- Pivot on which a forklift mast tilts, one on each side.
- Datum: the outer face of the mast's lug, measured outward along the pivot axis.
- Inboard: the lug, a steel plate 38.1 mm thick with a 40 mm H7 bore. The pivot must not turn or creep in it.
- Outboard: a spherical plain bearing, bore 35 and 25 wide, centred at 32.9 mm. It sits in a block that reaches from 16.9 to 55 mm, with an opening of Ø44 beyond the bearing.
- The mast must stay centred between the blocks, but never jam when weldments are a little out of line.
- Load: 18 kN across the axis at the bearing, from the mast, its load and the tilt cylinders.
- Motion: 2° forward to 4° back, slowly, at every pallet.
- 600 a year.

Bending is greatest where the pin leaves the lug: 18 kN × 32.9 mm = 592 N m. On a diameter of 40 mm that gives 94 MPa, and at the step down to the journal 56 MPa. Alloy steel 42CrMo4 has ample reserve for a load that returns with every pallet.

The inboard end is 37 mm long and turned to 40.05 mm, a press fit in the 40 mm bore. A 56 mm collar stops it against the lug's face. The collar is 13.9 mm thick and ends 3 mm short of the bearing block, so it doesn't rub there.

The journal is 34.97 mm for the 35 mm bore. Its shoulder stops 0.5 mm before the bearing's ball. With one pivot on each side, this keeps the mast central to within 0.5 mm either way and still leaves play for the weldments. The tip ends at 54.5 mm, just inside the block's outer face.

The pin is turned from both ends and zinc plated, with 1 mm chamfers for pressing and assembly.

The model, in OpenSCAD:

```openscad
// Trunnion.

$fn = 96;

T38 = 38.1;
LEG_X = 385;
UPRIGHT_X = LEG_X - T38;
TRUNNION_D = 40;
JOURNAL_D = 35;
BUSH_W = 20;
BALL_W = 25;
BUSH_DEPTH = 26;
OUTER_X = 330;

collar = UPRIGHT_X - OUTER_X - 3;
shoulder = UPRIGHT_X - OUTER_X + BUSH_DEPTH - (BUSH_W + BALL_W) / 2 - 0.5;
end = LEG_X - OUTER_X - 0.5;

function point(c) = [c[0] / 2, c[1]];
function toward(p, q, size) = p + size * (q - p) / norm(q - p);

// Revolves [diameter, z] or [diameter, z, chamfer] about the z axis.
module turned(profile) {
    n = len(profile);
    rotate_extrude()
        polygon([
            for (i = [0 : n - 1])
                let (c = profile[i], p = point(c))
                each len(c) == 3
                    ? [toward(p, point(profile[(i + n - 1) % n]), c[2]),
                       toward(p, point(profile[(i + 1) % n]), c[2])]
                    : [p]
        ]);
}

turned([
    [0, -37],
    [TRUNNION_D + 0.05, -37, 1],
    [TRUNNION_D + 0.05, 0],
    [56, 0],
    [56, collar],
    [TRUNNION_D, collar],
    [TRUNNION_D, shoulder],
    [JOURNAL_D - 0.03, shoulder],
    [JOURNAL_D - 0.03, end, 1],
    [0, end]
]);
```
